- When a pallet truck drives its forks into a pallet, this piece stops the pallet at the right depth. Each fork has one.
- It stands on the fork's top, 160 wide and flat over the middle 132, against an upright steel heel plate. Both are steel and can be welded.
- The pallet must stop 40 ahead of the heel plate's face.
- The pallet's deck is 44 thick. Its underside is 15 above the fork's top as the fork enters, and rests on it once lifted.
- Load: the truck's full push of 2.9 kN, on one stop if the pallet stands askew, and spread over the stop's width.
- Indoors; many contacts a day, with wooden edges sliding up and down the face.
- 600 a year.

The pallet needs a broad, smooth face at a fixed distance. A strip of 6 mm S355, laser-cut and folded to a U, gives that face and two legs that carry the push straight back to the heel plate.

The U is 120 wide, which leaves 6 of flat fork top on each side for the weld. Between the legs the face spans 108. As the fork enters, the deck meets only 34 of its height, from 15 above the fork's top to where the top edge's rounding begins. Even if that strip alone takes the 2.9 kN, the bending stress is 2,900 x 108/8 divided by 34 x 6²/6, about 192 MPa, or just over half of the steel's yield strength of 355.

A height of 50 covers 34 of the deck's edge as the fork enters, and all 44 once the pallet is lifted. The bends are 14 outside, so a pallet that shifts sideways meets a round corner. They don't help wood that slides up and down: it rubs on the top edge, and square, as the laser leaves it, this edge would scrape the deck at every lift. So it is rounded by 1 before the stop is welded on, along the face, round both bends and on along the legs' outsides.

The part in OpenSCAD (millimetres):

```openscad
// Heel stop. z = 0 is the fork's top; the heel plate's face is at y = -8, and the pallet comes from +y.

$fn = 96;

FORK_T = 6;
FORK_R = 8;
HEEL_BACK = -8;
// what the pallet meets
HEEL_STOP_Y = 32;
HEEL_STOP_W = 120;
HEEL_STOP_H = 50;

half = HEEL_STOP_W / 2;
bend_r = FORK_R + FORK_T;  // outside radius of the bends
edge_r = 1;
eps = 0.01;

// Hulls its child over the two bends and two places beyond the legs' ends.
module between_bends() {
    hull()
        for (x = [-1, 1] * (half - bend_r), y = [HEEL_BACK - bend_r, HEEL_STOP_Y - bend_r])
            translate([x, y, 0]) children();
}

// A round post with its top edge rounded.
module post() {
    rotate_extrude()
        hull() {
            square([bend_r, HEEL_STOP_H - edge_r]);
            square([bend_r - edge_r, HEEL_STOP_H]);
            intersection() {
                translate([bend_r - edge_r, HEEL_STOP_H - edge_r]) circle(edge_r);
                square([bend_r, HEEL_STOP_H]);
            }
        }
}

module stop() {
    difference() {
        // the deck rubs here; the rounding runs on round the bends and along the legs
        between_bends() post();

        // inside of the folded sheet
        translate([0, 0, -eps])
            linear_extrude(HEEL_STOP_H + 2 * eps)
                between_bends() circle(FORK_R);

        // square ends of the legs
        translate([-half - eps, HEEL_BACK - 2 * bend_r - eps, -2 * eps])
            cube([HEEL_STOP_W + 2 * eps, 2 * bend_r + eps, HEEL_STOP_H + 4 * eps]);
    }
}

stop();
```
